We need 2,000 covers a year, five to each robot, to close the rod joints and, in four of the five places, to hold the joint's pair of tapered bearings in preload against about 3 kN of thrust. From the joint's outer face the bore is Ø62, the bearing's outer ring ends 16 mm down, and a 1 mm shim of 55 × 61.5 mm lies on it; a Ø52 locknut turns from 3 to 11 mm down, and the pin ends at 2 mm. Four M5 threads lie on a 76 mm circle, and a grease relief valve opens into the bore 7.5 mm down, midway between two of the screws.

One piece both seals the joint and presses on the bearings. It is turned from C45 bar, so the spigot's end and the flange's face come out parallel.

The spigot is 15 mm long and Ø61.9, and it reaches down to the shim. The shim sets the preload, so the cap's length needs no selecting. Its Ø55 bore clears the turning locknut by 1.5 mm all round. The wall left is 3.4 mm, and 3 kN stresses it to about 5 MPa.

The spigot would cover the relief valve's port. Four 3 mm cross holes, 7.5 mm down and midway between the screws, keep it open, and one meets the port whichever way round the cap is fitted.

The flange is Ø88 and 4 mm thick, with four 5.5 mm holes. It is flat inside, since the pin stops 2 mm short.

The part in CadQuery (millimetres):

```python
"""Rod cap."""

import cadquery as cq

LEAD = 0.8
CLEAR = {3: 3.4, 4: 4.5, 5: 5.5, 6: 6.6, 8: 9, 10: 11, 12: 13.5, 16: 17.5, 20: 22}
ROD_CAP_PCD = 76
ROD_CAP_SPIGOT = 15

ROD_CAP = [(30.2, -ROD_CAP_SPIGOT), (30.94, LEAD - ROD_CAP_SPIGOT), (30.94, 0), (44, 0), (44, 3.5), (43.5, 4)], [(27.5, -ROD_CAP_SPIGOT), (27.5, 0), (0, 0)]
VENT_D = 3

part = (
    cq.Workplane("XZ")
    .polyline([*ROD_CAP[0], (0, 4), *ROD_CAP[1][::-1]])
    .close()
    .revolve(360, (0, 0, 0), (0, 1, 0))
    .faces(">Z")
    .workplane(origin=(0, 0, 4))
    .polarArray(ROD_CAP_PCD / 2, 45, 360, 4)
    .hole(CLEAR[5])
)

# each vent drill crosses the hollow spigot and opens both walls
for plane in ("YZ", "XZ"):
    part = part.cut(
        cq.Workplane(plane, origin=(0, 0, -ROD_CAP_SPIGOT / 2))
        .circle(VENT_D / 2)
        .extrude(ROD_CAP_PCD / 2, both=True)
    )

result = part
```
